This part closes the underside of a mini servo and keeps its motor and circuit board in place; 200,000 are needed a year. Measured from the centre of the underside, with x toward the motor, it meets a 31.1 x 16.1 mm case section at 8.1 mm height, whose opening is 28.7 x 13.7 mm, and it takes four 1.6 mm screws at x ±13.7, y ±6.2, whose 2.8 x 0.9 mm heads must not stand out. The motor at x 7.65 has flats 10 mm apart facing along x, its rear face at height 1.9 with a 4 mm boss 0.6 long and solder tags 0.7 long at y ±4.2, the board's lower face lies at 8.6, with ledges of the case section above the board along both sides at x -7.7 and -2.4, and with a trimmer at (-8.5, -3.4) that a screwdriver must reach, and a rubber lead bush, its neck 5.4 mm wide and 3.4 high, is to be squeezed to 3.0 under the joint at the end away from the motor.

Everything here opens along one axis, so it is a plain ABS injection moulding with 1.2 mm walls, a 1.1 mm floor and 0.5 degrees of draft. The screw heads lie in open corner notches 1.4 mm deep, which hides a 0.9 mm head and needs no side action in the mould.

Three lugs rise 1 mm past the joint into the case section and line the two up. Ribs under the board stop 0.15 mm short of it, so it is trapped but never bent when the screws pull down. Two low ribs stand 0.2 mm behind the motor on either side of its rear boss, to catch it if its fixing lets go. The boss ends 0.2 mm above the floor, so it comes down together with them. Over a plain floor both come too late: the solder tags end only 0.1 mm above it and strike it first. So the floor has a groove 0.3 mm deep and 1.2 mm wide under each tag and its wire, at y ±4.2 from x 1 to x 9, which gives the tags 0.4 mm and leaves 0.8 mm of floor. A short cross wall and two more ribs stand at its flats and leave the tags and wires free. A notch 5.4 mm wide and 3.0 high, open at the joint, slips over the bush. A 2.4 mm port with a lead-in guides the screwdriver to the trimmer.

CAD program (CadQuery, mm):

```python
"""Bottom cover."""

from math import radians, tan
import cadquery as cq

CASE_L = 31.3
CASE_W = 16.3
BOTTOM_H, MIDDLE_H = 8.1, 10.0
DECK_Z = BOTTOM_H + MIDDLE_H
CORNER_R = 1.0
SEAM = 0.1
DRAFT = 0.5
NARROWING = MIDDLE_H * tan(radians(DRAFT))
WALL = 1.2
FLOOR_T = 1.1
DECK_T = 1.2
RIB_T = 1.0
INNER_R = 0.4
COVE_R = 0.3
INNER_X, INNER_Y = CASE_L / 2 - NARROWING - WALL, CASE_W / 2 - NARROWING - WALL
TONGUE_H = 1.0
TONGUE_PLAY = 0.05
LUG_T, LUG_X, LUG_OUT = 1.3, 3.5, 1.2
SCREW_X, SCREW_Y, COLUMN_R = 13.7, 6.2, 1.85
SCREWS = [(sx * SCREW_X, sy * SCREW_Y) for sx in (-1, 1) for sy in (-1, 1)]
SCREW_HEAD_D = 2.8
SCREW_HOLE_D = 1.8
NOTCH_H = 1.4
LEAD_IN, CLEAR = 0.2, 0.1
GEAR_MODULE, PINION_TEETH, WHEEL_TEETH = 0.3, 8, 41
OUTPUT_X, PIN_X = -7.7, 0.3
MOTOR_X = PIN_X + GEAR_MODULE * (PINION_TEETH + WHEEL_TEETH) / 2
RELIEF = 0.3
MOTOR_FLATS = 10.0
MOTOR_L = 15.0
MOTOR_PLAY = 0.1
MOTOR_Z = DECK_Z - DECK_T
REST_Y, REST_L, REST_GAP = 2.6, 8.0, 0.2
BOARD_Z = 8.6
BOARD_FLOAT = 0.15
LEDGE_XS = (OUTPUT_X, -2.4)
TRIMMER_AT, PORT_D = (-8.5, -3.4), 2.4
FLOOR_RIB_H = 1.5
TAG_Y, GROOVE_X, GROOVE_L, GROOVE_W, GROOVE_DEEP = 4.2, 5.0, 8.0, 1.2, 0.3
BUSH_W = 5.4
BUSH_H = 3.0


def level(z):
    return cq.Workplane("XY", origin=(0, 0, z))


def outline(inset=0.0):
    """The case in plan."""
    return (
        cq.Sketch()
        .rect(CASE_L - 2 * inset, CASE_W - 2 * inset)
        .vertices()
        .fillet(CORNER_R - inset)
    )


def corners(radius, height):
    """Four blocks that fill the case's corners, each rounded about its screw."""
    size = 2 * (COLUMN_R + radius)
    return (
        level(0)
        .pushPoints([(x + COLUMN_R * x / SCREW_X, y + COLUMN_R * y / SCREW_Y) for x, y in SCREWS])
        .rect(size, size)
        .extrude(height)
        .edges("|Z")
        .fillet(radius)
    )


def room(lean=0.0):
    """The room between the walls and the screw columns, drawn in by lean."""
    column_r = COLUMN_R + lean
    return (
        cq.Sketch()
        .rect(2 * (INNER_X - lean), 2 * (SCREW_Y - column_r))
        .rect(2 * (SCREW_X - column_r), 2 * (INNER_Y - lean))
        .clean()
        .vertices("not (<X or >X or <Y or >Y)")
        .fillet(column_r)
        .reset()
        .vertices("<X or >X or <Y or >Y")
        .fillet(INNER_R - lean)
        .reset()
    )


def side_ribs(xs, height):
    """Ribs that stand out from both side walls."""
    y = INNER_Y + (WALL / 2 - LUG_OUT) / 2
    return (
        level(FLOOR_T)
        .pushPoints([(x, side * y) for x in xs for side in (-1, 1)])
        .rect(LUG_T, LUG_OUT + WALL / 2)
        .extrude(height, taper=DRAFT)
    )


def cradle(width, height):
    """A cross wall and two ribs that hold the motor by its flats."""
    flat = MOTOR_FLATS / 2 + MOTOR_PLAY
    rib_l = INNER_X + WALL / 2 - MOTOR_X - flat
    wall = (
        level(FLOOR_T)
        .pushPoints([(MOTOR_X - flat - LUG_T / 2, 0)])
        .rect(LUG_T, width)
        .extrude(height, taper=DRAFT)
    )
    ribs = (
        level(FLOOR_T)
        .pushPoints([(MOTOR_X + flat + rib_l / 2, y) for y in (-REST_Y, REST_Y)])
        .rect(rib_l, LUG_T)
        .extrude(height, taper=DRAFT)
    )
    return wall.union(ribs)


def funnel(d, size=LEAD_IN):
    """The lead-in of a hole of diameter d that runs up from z = 0."""
    return cq.Workplane(obj=cq.Solid.makeCone(d / 2 + size, d / 2, size))


cover = (
    level(0)
    .placeSketch(
        outline(NARROWING + BOTTOM_H * tan(radians(DRAFT))),
        outline(NARROWING).moved(cq.Location((0, 0, BOTTOM_H))),
    )
    .loft(ruled=True)
)
cover = cover.faces("<Z").edges().chamfer(RELIEF)
cover = cover.faces(">Z").edges().chamfer(SEAM)
cover = cover.cut(corners(SCREW_HEAD_D / 2 + CLEAR, NOTCH_H))  # the screw heads lie in open corners

tray_h = BOTTOM_H - FLOOR_T
tray = (
    level(FLOOR_T)
    .placeSketch(
        room(tray_h * tan(radians(DRAFT))),
        room().moved(cq.Location((0, 0, tray_h))),
    )
    .loft(ruled=True)
    .cut(corners(SCREW_HEAD_D / 2 + CLEAR + RIB_T, NOTCH_H + WALL))
)
tray = tray.faces("<Z").edges("<X or >X or <Y or >Y").fillet(COVE_R)
cover = cover.cut(tray)

cover = cover.union(side_ribs(LEDGE_XS, BOARD_Z - BOARD_FLOAT - FLOOR_T))  # these ribs keep the board on its ledges

# lugs that enter the middle case
lug_h = BOTTOM_H + TONGUE_H - FLOOR_T
end_lug = (
    level(FLOOR_T)
    .pushPoints([(INNER_X + (WALL / 2 - LUG_OUT) / 2, 0)])
    .rect(LUG_OUT + WALL / 2, LUG_T)
    .extrude(lug_h, taper=DRAFT)
)
cover = cover.union(end_lug).union(side_ribs([LUG_X], lug_h))
tongue = (
    level(BOTTOM_H)
    .rect(2 * (INNER_X - TONGUE_PLAY), 2 * (INNER_Y - TONGUE_PLAY))
    .extrude(TONGUE_H, taper=DRAFT)
)
cover = cover.cut(level(BOTTOM_H).rect(CASE_L, CASE_W).extrude(TONGUE_H).cut(tongue))

cover = cover.union(cradle(2 * REST_Y + LUG_T, BOTTOM_H - FLOOR_T))  # the motor's wires pass beside it

# floor rib, between the loops of the motor's wires
floor_rib_l = INNER_X + MOTOR_X - (MOTOR_FLATS + LUG_T) / 2
cover = cover.union(
    level(FLOOR_T)
    .center(-INNER_X + floor_rib_l / 2, 0)
    .rect(floor_rib_l, WALL)
    .extrude(FLOOR_RIB_H)
)

# rests behind the motor
cover = cover.union(
    level(FLOOR_T)
    .pushPoints([(MOTOR_X, -REST_Y), (MOTOR_X, REST_Y)])
    .rect(REST_L, RIB_T)
    .extrude(MOTOR_Z - MOTOR_L - REST_GAP - FLOOR_T)
)

# grooves under the motor's tags and wires, so that the rests catch it first
cover = cover.cut(
    level(FLOOR_T)
    .pushPoints([(GROOVE_X, -TAG_Y), (GROOVE_X, TAG_Y)])
    .rect(GROOVE_L, GROOVE_W)
    .extrude(-GROOVE_DEEP)
)

# notch for the lead's bush
cover = cover.cut(
    level(BOTTOM_H - BUSH_H)
    .center(-CASE_L / 2, 0)
    .rect(3 * WALL, BUSH_W)
    .extrude(BUSH_H)
)

# port for setting the stop point
cover = cover.cut(level(0).center(*TRIMMER_AT).circle(PORT_D / 2).extrude(FLOOR_T))
cover = cover.cut(funnel(PORT_D).translate((TRIMMER_AT[0], TRIMMER_AT[1], 0)))

screw_hole = cq.Solid.makeCone(SCREW_HOLE_D / 2, SCREW_HOLE_D / 2 + NARROWING, BOTTOM_H)
cover = cover.cut(level(0).pushPoints(SCREWS).eachpoint(lambda loc: screw_hole.moved(loc)))

result = cover
```
